At the top of the robot's lower arm, a welded box ends and the elbow begins. Design the block that joins them. Datum is the box's top edge at its right outer face.

The box is 300 mm deep there. The elbow's axis runs crosswise, 175 mm above the edge. A flat head plate, 330 mm across and round about that axis, stands with its right face 150 mm to the left of the datum and carries the elbow's gearbox. Twelve M16 socket screws hold the gearbox from the right, on a 196 mm circle, and a wrench must reach them through your piece. A cable bundle comes up out of the box, 76 mm left of the datum, in the middle of the depth, and needs a 70 mm way. Higher up it bends out to the right, close past your piece's right face, and round the elbow's back.

The elbow puts up to 10 kNm through the joint in starting and stopping, and 20 kNm for a moment, as when a brake falls in or a track bumps. One piece.

The gap to bridge is 150 mm, and a ring cut from one thick plate fills it without a built-up box of small pieces. I take S355, flame-cut, then milled and drilled, and welded to the arm and the head plate.

The outline starts at the box's 300 mm and widens to the head plate's 330 mm, with a 165 mm radius about the elbow's axis. The 290 mm bore clears the screw heads, which reach out to 220 mm, and leaves a 20 mm wall. A 70 mm hole through the foot lets the cables into the bore.

The right face leans in by 8° from 48 mm above the box, to make room for the cables that bend out past it. Two 6.8 mm holes hold the ring while that slope is milled.

At the axis the walls are still 132 mm wide. The momentary 20 kNm over 310 mm makes 64.5 kN in each, or 64,500 / (20 × 132) = 24 MPa, which S355 bears easily.

The part in build123d (millimetres):

```python
"""Head ring. The origin is on the shoulder's axis, in the middle of the box's depth; x points left and z up the arm.
The datum, the box's top edge at its right outer face, is at x = -426, z = 1070."""

import math
from build123d import *

X, Y, Z = Vector(1, 0, 0), Vector(0, 1, 0), Vector(0, 0, 1)
CUT = Mode.SUBTRACT
LOWER_ARM = 1245  # shoulder to elbow
HERE = Location()


def path(corners, closed=False):
    """Edges through corners (u, v) or (u, v, radius)."""
    points, edges, ends = [Vector(*c[:2]) for c in corners], [], []
    for k, corner in enumerate(corners):
        at, arc = points[k], None
        start = end = at
        if len(corner) > 2 and corner[2]:
            back, on = (points[k - 1] - at).normalized(), (points[(k + 1) % len(points)] - at).normalized()
            half = math.acos(back.dot(on)) / 2
            start, end = (at + way * (corner[2] / math.tan(half)) for way in (back, on))
            arc = Edge.make_three_point_arc(start, at + (back + on).normalized() * (corner[2] / math.sin(half) - corner[2]), end)
        ends.append((start, arc, end))
    for (_, arc, end), (start, _, _) in zip(ends, ends[1:] + ends[:1] if closed else ends[1:]):
        edges += [arc] if arc else []
        edges += [Edge.make_line(end, start)] if (start - end).length > 1e-6 else []
    return edges


def outline(*corners):
    """A face through corners (u, v) or (u, v, radius)."""
    face = Face(Wire(path(corners, closed=True)))
    return face if face.normal_at().Z > 0 else Face(Wire(path(corners[::-1], closed=True)))


def rect(u0, v0, u1, v1, r=0):
    return outline((u0, v0, r), (u1, v0, r), (u1, v1, r), (u0, v1, r))


def disc(d, at=(0, 0)):
    return Face(Wire.make_circle(d / 2, Plane(origin=(*at, 0))))


def on(axis, at):
    """The sketch plane across an axis: across x it takes (y, z), across y (x, z), across z (x, y)."""
    return {"x": Plane.YZ.offset(at), "y": Plane.XZ.offset(-at), "z": Plane.XY.offset(at)}[axis]


def slab(face, axis, start, end, mode=Mode.ADD, at=HERE):
    """Extrudes a face along an axis, from start to end."""
    way = (at * Location({"x": X, "y": Y, "z": Z}[axis])).position - at.position
    extrude(at * (on(axis, start) * face), amount=abs(end - start), dir=way * math.copysign(1, end - start), mode=mode)


def holes(d, places, depth, above=0):
    """Round holes from each place down its -z, and up from it."""
    add([at * Solid.make_cylinder(d / 2, depth + above, Plane((0, 0, -depth))) for at in places], mode=CUT)


ARM_Y = 150
HEAD_X, HEAD_R, HEAD_Z = (-426, -276, -241), 165, 1070  # right face, ring to plate, left face
HEAD_SLOPE = Pos(HEAD_X[0], 0, HEAD_Z + 48) * Rot(0, -82, 0)  # the right face leans in toward the top
HEAD_TOOLING = [(-14, -115), (-14, 115)]  # two holes that hold the ring while its slope is milled
HEAD_HOLE, CABLE_WAY = Pos(-350, 0, HEAD_Z + 50), 70  # the cables' way out of the box


def head_outline():
    return outline((-ARM_Y, HEAD_Z), (ARM_Y, HEAD_Z), (HEAD_R, HEAD_Z + 60, 100), (HEAD_R, LOWER_ARM + HEAD_R, HEAD_R),
        (-HEAD_R, LOWER_ARM + HEAD_R, HEAD_R), (-HEAD_R, HEAD_Z + 60, 100))


with BuildPart() as ring:
    slab(head_outline() - disc(2 * HEAD_R - 40, (0, LOWER_ARM)), "x", *HEAD_X[:2])
    slab(rect(-400, -400, 400, 400), "z", 0, 100, CUT, HEAD_SLOPE)
    holes(CABLE_WAY, [HEAD_HOLE], 50)
    holes(6.8, [HEAD_SLOPE * Pos(*at) for at in HEAD_TOOLING], 160)

result = ring.part
```
